- Links the socket's load-measuring plate to a powered knee. Datum: knee axis at mid-leg, x forward, y inboard, z up, in mm.
- Plate: 44 × 78, underside at z = 39, centred on x = 4. M4 screws at ±17.5 and ±34 from its centre. Its middle 57 must flex freely. A belly 32 wide hangs 4 below it, then an M10 locknut 11.4 deep.
- Knee: 12 mm axle through a shank neck 48 wide, with a 1 mm bush flange on each side.
- Drive: 8 mm pin at x = 39.5, z = -52.5, pushing or pulling 1,450 N.
- Stops: at 3° past straight it lands on the neck's front edge, x = 22, z = -30 to -56. At 120° it lands on a 2 mm pad on the neck's rear, x = -16.
- Cushion: over the last 6° before the front stop, the inboard cheek's rear edge squeezes a rubber block on the neck, 22 long and 12 wide, about x = 16.5, z = -28. It takes up to 85 N·m, on that cheek alone.
- Also carried: a front cover on four M2.5 screws, the axle's keeper on an M3 screw outboard, and the plate's lead, through a 6 mm hole in the deck and an 11 mm window in the outboard cheek.
- 100 N·m against either stop.
- Dry indoor use; five a year.

The plate, the axle and the drive pin must keep their places under 100 N·m, so I mill one channel-shaped piece from 7075-T6. Five a year don't justify a casting.

The deck is 9 mm thick. Its middle 57 mm lies 1.5 mm lower, so the plate bears only on its ends. A well clears the belly by 0.5 mm a side and 1.5 mm underneath, and a 21 mm hole clears the nut.

The cheeks stand 50.2 mm apart, which leaves 0.1 mm at each bush flange. They are 12.9 mm thick at their rims and pocketed to 5.9 mm. The inboard pocket stops short of the rear edge, so the 12 mm wide cushion bears on the full 12.9 mm; the outboard pocket runs out through that edge. The ears at the drive pin are 8.9 mm thick.

Inside each cheek a jaw reaches 4.6 mm inwards to land on the neck's front edge. Both jaws are cut with the channel, so they land together. The deck's rear edge is cut flat at the 120° angle, to meet the pad squarely.

CAD program (FreeCAD, mm):

```python
"""Thigh bracket."""

import math
import FreeCAD as App
import Part
from FreeCAD import Vector

LEAD_IN = 0.3


class Hub(tuple):
    """A circle (x, y, r) that an outline wraps round."""


class Bore:
    def __init__(self, kind, at, way, d, depth, blind=False):
        self.kind = kind  # drill, ream or tap
        self.at = at
        self.way = way
        self.d = d
        self.depth = depth
        self.blind = blind


X = Vector(1, 0, 0)
Y = Vector(0, 1, 0)
Z = Vector(0, 0, 1)
DOWN = Vector(0, 0, -1)
SIDES = (-1, 1)
PITCH = {2: 0.4, 2.5: 0.45, 3: 0.5, 4: 0.7, 5: 0.8, 6: 1, 8: 1.25, 10: 1.5}
POINT = math.tan(math.radians(20))  # a 140 degree drill's cone, for each mm of radius
END_PLAY = 0.1
BODY_LEAN = 3  # from the thigh, when the leg is straight
KNEE_RANGE = (-BODY_LEAN, 120)
KNEE_CRANK = (39.5, -52.5)  # on the thigh, from the knee axis


def at(place, y=0):
    return Vector(place[0], y, place[1])


AXLE_D = 12
PIN_D = 8
FLANGE_T = 1
THRUST = FLANGE_T + END_PLAY  # between two links at a bush
BODY_HALF = 24
NECK_REAR = -16
NECK_FRONT = 22
STOP_PAD = (8, 46, 2)
THIGH_HALF, THIGH_TOP, THIGH_DECK, THIGH_REAR, THIGH_EAR_R = 38, 39, 30, -18, 9.5
CHEEK_IN, CHEEK_FLOOR, THIGH_EAR_OUT, CHEEK_SKIN = BODY_HALF + THRUST, 31, 34, 1.5
BROW, CHIN = (27.6, THIGH_TOP), (48.6, -38)  # the front edge runs from brow to chin
JAW_FACE, JAW_FRONT, JAW_IN, JAW_TOP, JAW_END = NECK_FRONT, 31.5, 20.5, -32, -51.5
CHEEK_EDGE = [(11, -16), (JAW_FACE, -40)]
THIGH_SIDE = [(THIGH_REAR, THIGH_TOP), (THIGH_REAR, 28), (-12.5, 19, 8), Hub((0, 0, 14.5)), (*CHEEK_EDGE[0], 6),
              CHEEK_EDGE[1], (JAW_FACE, JAW_END, 3), Hub((*KNEE_CRANK, THIGH_EAR_R)), CHIN, BROW]
THIGH_POCKETS = [[(-30, 26, 3.5), *rear, (44, -34.5, 3.5), (27.5, 26, 3.5)]  # outboard; inboard, where a rim is left for the cushion
                 for rear in ([(-30, -26, 3.5), (10, -26, 3.5), (22.5, -40.5, 3.5)], [(-30, -11, 3.5), (15, -11, 3.5), (27, -38, 3.5)])]
THIGH_EAR_STEP = [(9, -48), (9, -72), (61, -72), (61, -35)]  # the ears are thinner than the cheeks
THIGH_WINDOWS = [((19, 18.5), 11), ((19, 0), 8), ((27, -21.5), 19)]
FOLD, STOP_HALF, STOP_FACE = KNEE_RANGE[1] + BODY_LEAN, CHEEK_IN - 0.4, (NECK_REAR - STOP_PAD[2], -40, -5, -15)  # what is cut off the deck, as the shank sees it at full flexion
SENSOR_X = 4
SENSOR_RELIEF = 1.5
SENSOR_SPAN = 57
NUT_ROOM_D = 21
RELIEF_FLOOR = THIGH_TOP - SENSOR_RELIEF
BELLY_HALF = 16
BELLY_END = 22
BELLY_H = 4
WELL_HALF, WELL_R, WELL_FLOOR = BELLY_HALF + 0.5, 4.2, RELIEF_FLOOR - BELLY_H
SENSOR_SCREWS = [(sx * 17.5, sy * 34) for sx in SIDES for sy in SIDES]
SENSOR_LEAD = (13, -16)
GROMMET_D = 6
PLATE_SCREWS = [(x, side * 28.5) for x in (9, 60) for side in SIDES]
PLATE_SEAT = App.Placement(at(BROW), App.Rotation(Y, math.degrees(math.atan2(BROW[1] - CHIN[1], CHIN[0] - BROW[0]))))  # x runs down the front edge
KEEPER_SCREW = (0, 15)
THIGH_BORES = [Bore("ream", Vector(0, -CHEEK_FLOOR, 0), Y, AXLE_D, 2 * CHEEK_FLOOR),
               Bore("ream", at(KNEE_CRANK, -THIGH_EAR_OUT), Y, PIN_D, 2 * THIGH_EAR_OUT),
               Bore("tap", at(KEEPER_SCREW, -CHEEK_FLOOR), Y, 3, CHEEK_FLOOR - CHEEK_IN),
               *[Bore("tap", Vector(SENSOR_X + x, y, THIGH_TOP), DOWN, 4, 7.5, True) for x, y in SENSOR_SCREWS],
               Bore("drill", Vector(*SENSOR_LEAD, WELL_FLOOR), DOWN, GROMMET_D, WELL_FLOOR - THIGH_DECK + 2),
               *[Bore("tap", PLATE_SEAT.multVec(Vector(x, y, 0)), PLATE_SEAT.Rotation.multVec(DOWN), 2.5, 5, True) for x, y in PLATE_SCREWS]]


def tangent_arc(start, tangent, end):
    chord = end - start
    way = (tangent + chord / chord.Length).normalize()
    middle = start + way * (chord.Length ** 2 / 2 / way.dot(chord))
    return Part.Arc(start, middle, end).toShape()


def outline(nodes):
    """A flat face through corners (x, y), rounded corners (x, y, radius) and Hubs, counterclockwise."""
    lines, edges = [], []
    for a, b in zip(nodes, nodes[1:] + nodes[:1]):
        ra, rb = (n[2] if isinstance(n, Hub) else 0 for n in (a, b))
        angle = math.atan2(b[1] - a[1], b[0] - a[0]) + math.asin((ra - rb) / math.hypot(b[0] - a[0], b[1] - a[1]))
        right = Vector(math.sin(angle), -math.cos(angle), 0)
        lines.append([Vector(a[0], a[1], 0) + right * ra, Vector(b[0], b[1], 0) + right * rb, Vector(math.cos(angle), math.sin(angle), 0)])
    for k, node in enumerate(nodes):
        before, after = lines[k - 1], lines[k]
        if len(node) > 2 and node[2] and not isinstance(node, Hub):
            back = node[2] * math.tan(before[2].getAngle(after[2]) / 2)
            before[1], after[0] = before[1] - before[2] * back, after[0] + after[2] * back
    for k in range(len(nodes)):
        before, after = lines[k - 1], lines[k]
        if (after[0] - before[1]).Length > 1e-6:
            edges.append(tangent_arc(before[1], before[2], after[0]))
        edges.append(Part.LineSegment(after[0], after[1]).toShape())
    return Part.Face(Part.Wire(edges))


def oblong(x0, y0, x1, y1, r=0):
    x0, x1, y0, y1 = min(x0, x1), max(x0, x1), min(y0, y1), max(y0, y1)
    return [(x0, y0, r), (x1, y0, r), (x1, y1, r), (x0, y1, r)]


def disc(x, y, d):
    return Part.Face(Part.Wire([Part.Circle(Vector(x, y, 0), Z, d / 2).toShape()]))


def as_face(shape):
    return outline(shape) if isinstance(shape, list) else shape


def along_x(shape, x0, x1):
    """Extrudes a (y, z) outline."""
    face = as_face(shape).rotated(Vector(0, 0, 0), Vector(1, 1, 1), 120)
    return face.translated(X * x0).extrude(X * (x1 - x0))


def along_y(shape, y0, y1):
    """Extrudes an (x, z) outline."""
    face = as_face(shape).rotated(Vector(0, 0, 0), X, 90)
    return face.translated(Y * y0).extrude(Y * (y1 - y0))


def along_z(shape, z0, z1):
    """Extrudes an (x, y) outline."""
    return as_face(shape).translated(Z * z0).extrude(Z * (z1 - z0))


def drill_for(bore):
    """The diameter and depth that are drilled before a blind hole is tapped."""
    return round(bore.d - PITCH[bore.d] + 0.04 * (bore.d > 3), 1 if bore.d > 3 else 2), bore.depth + 2 * PITCH[bore.d]


def holes(bores):
    """The tools for drilled, reamed and tapped holes."""
    tools = []
    for bore in bores:
        r = bore.d / 2
        if bore.kind == "ream":
            mouth = r + LEAD_IN
            section = [(0, -0.5), (mouth, -0.5), (mouth, 0), (r, LEAD_IN), (r, bore.depth)]
        else:
            section = [(0, -0.5), (r, -0.5), (r, bore.depth)]
        if bore.blind:
            core, deep = drill_for(bore)
            section += [(core / 2, bore.depth), (core / 2, deep), (0, deep + core / 2 * POINT)]
        else:
            section.append((0, bore.depth))
        face = Part.Face(Part.makePolygon([at(p) for p in section + section[:1]]))
        tool = face.revolve(Vector(0, 0, 0), Z, 360)
        tool.Placement = App.Placement(bore.at, App.Rotation(Z, bore.way))
        tools.append(tool)
    return tools


bracket = along_y(THIGH_SIDE, -THIGH_HALF, THIGH_HALF)
cuts = [along_x(oblong(-JAW_IN, -90, JAW_IN, 0), -30, 60),
        along_x(oblong(-CHEEK_IN, JAW_TOP - 6, CHEEK_IN, THIGH_DECK, 6), -30, 60)]
for x0, x1 in ((-30, JAW_FACE), (JAW_FRONT, 60)):
    cuts.append(along_x(oblong(-CHEEK_IN, -90, CHEEK_IN, 0), x0, x1))
for side, pocket in zip(SIDES, THIGH_POCKETS):
    cuts.append(along_y(pocket, side * CHEEK_FLOOR, side * THIGH_HALF))
    cuts.append(along_y(THIGH_EAR_STEP, side * THIGH_EAR_OUT, side * THIGH_HALF))
for place, d in THIGH_WINDOWS:
    cuts.append(along_y(disc(*place, d), -THIGH_HALF, 0))
    cuts.append(along_y(disc(*place, d), CHEEK_IN + CHEEK_SKIN, THIGH_HALF))
cuts.append(along_y(outline(oblong(*STOP_FACE)).rotated(Vector(0, 0, 0), Z, -FOLD), -STOP_HALF, STOP_HALF))
cuts.append(along_z(oblong(-30, -SENSOR_SPAN / 2, 60, SENSOR_SPAN / 2), RELIEF_FLOOR, THIGH_TOP))
cuts.append(along_z(oblong(SENSOR_X - WELL_HALF, -BELLY_END, SENSOR_X + WELL_HALF, BELLY_END, WELL_R), WELL_FLOOR, THIGH_TOP))
cuts.append(along_z(disc(SENSOR_X, 0, NUT_ROOM_D), THIGH_DECK, THIGH_TOP))
cuts += holes(THIGH_BORES)
for tool in cuts:
    bracket = bracket.cut(tool)

result = bracket.removeSplitter()
Part.show(result)
```
